- The guard of a belt drive is wider than the motor's mounting plate under it. This part closes the opening beside the plate, so that no finger or chip gets in from below.
- Datum: the face of the ram that carries the plate, and the drive's centre line.
- Mounting plate: 274 mm wide, 190 mm deep, top face free at its edges.
- Guard's side wall: its inner face is 190 mm off centre at the ram and 139 mm off centre at the front, 190 mm out. The bend into the front wall is there.
- The part must lift off with the guard.
- Only light loads. One at each side, 24 a year.

The opening is a long wedge, so the part is one too: 65 mm wide at the ram and 14 mm at the front, 187.5 mm long. Its slanting edge follows the guard's side wall and is welded to it.

The straight edge lies 12 mm over the mounting plate. It only rests there, so the guard still lifts off, and the lap covers the gap whatever the tolerance of the folded sheet. The front end stops 0.5 mm short of the front wall. To stop 8 mm short would clear the bend too, but leave a hole 8 mm long and 2 to 4 mm wide beside the mounting plate. Instead the outer corner is rounded to 4 mm, which clears the bend's inner radius of 3 mm and leaves a gap of 0.6 mm at most. The weld runs on round this corner and along the front end, and closes the gap. It lies on top, so that the part still rests flat on the plate.

The sheet starts 2 mm off the ram. Alone it would keep fingers out, but not chips: a slit 2 mm wide and 53 mm long would stay open beside the mounting plate. So a strip of sponge rubber, 10 mm wide, 5 mm thick and 54 mm long, is glued underneath after painting, between the mounting plate and the side wall. It stands out 3 mm, so that it presses on the ram and still lifts off with the guard. On top of the sheet it would leave chips a way round, over the mounting plate's edge.

Laser-cut S235, 3 mm thick, is stiff enough over so small an overhang. The blank is flat and has no countersinks, so turned over it serves the other side.

CAD program (build123d, mm):

```python
"""Belt cover floor."""

import math
from functools import cache
from build123d import *

BOX_T = 3
MOTOR_PLATE = (274, 190, 20)
BELT_COVER_HALF = 190


def contour(points):
    """A closed wire through corners (x, y) or (x, y, radius)."""
    ends = []
    for before, corner, after in zip([points[-1], *points], points, [*points[1:], points[0]]):
        p = Vector(*corner[:2])
        if len(corner) < 3 or not corner[2]:
            ends.append((p, None, p))
            continue
        u, v = (Vector(*before[:2]) - p).normalized(), (Vector(*after[:2]) - p).normalized()
        half = math.acos(u.dot(v)) / 2
        leg = corner[2] / math.tan(half)
        ends.append((p + u * leg, p + (u + v).normalized() * (corner[2] / math.sin(half) - corner[2]), p + v * leg))
    edges = []
    for (a, m, b), (c, _, _) in zip(ends, [*ends[1:], ends[0]]):
        if m is not None:
            edges.append(Edge.make_three_point_arc(a, m, b))
        if (c - b).length > 1e-6:
            edges.append(Edge.make_line(b, c))
    return Wire(edges)


def outline(points, plane=Plane.XY):
    """The sketch inside these corners; it faces along the plane's normal."""
    turn = sum(a[0] * b[1] - a[1] * b[0] for a, b in zip(points, [*points[1:], points[0]]))
    return plane * Face(contour(list(points) if turn > 0 else list(points)[::-1]))


def plate(points, t, mode=Mode.ADD):
    extrude(outline(points), amount=t / 2, both=True, mode=mode)


BELT_COVER_LINE = [(BELT_COVER_HALF, -2), (MOTOR_PLATE[0] / 2 + 2, -MOTOR_PLATE[1]), (-MOTOR_PLATE[0] / 2 - 2, -MOTOR_PLATE[1]), (-BELT_COVER_HALF, -2)]


@cache
def make_belt_cover_floor():
    (back, near), (front, far) = BELT_COVER_LINE[:2]
    with BuildPart() as floor:      # it lies on the motor plate's edge; its round corner clears the cover's bend, and a sponge strip underneath closes the 2 mm to the ram
        plate([(back, near), (front + (back - front) * 0.5 / (near - far), far + 0.5, 4), (front - 14, far + 0.5), (front - 14, near)], BOX_T)
    return floor.part


result = make_belt_cover_floor()
```
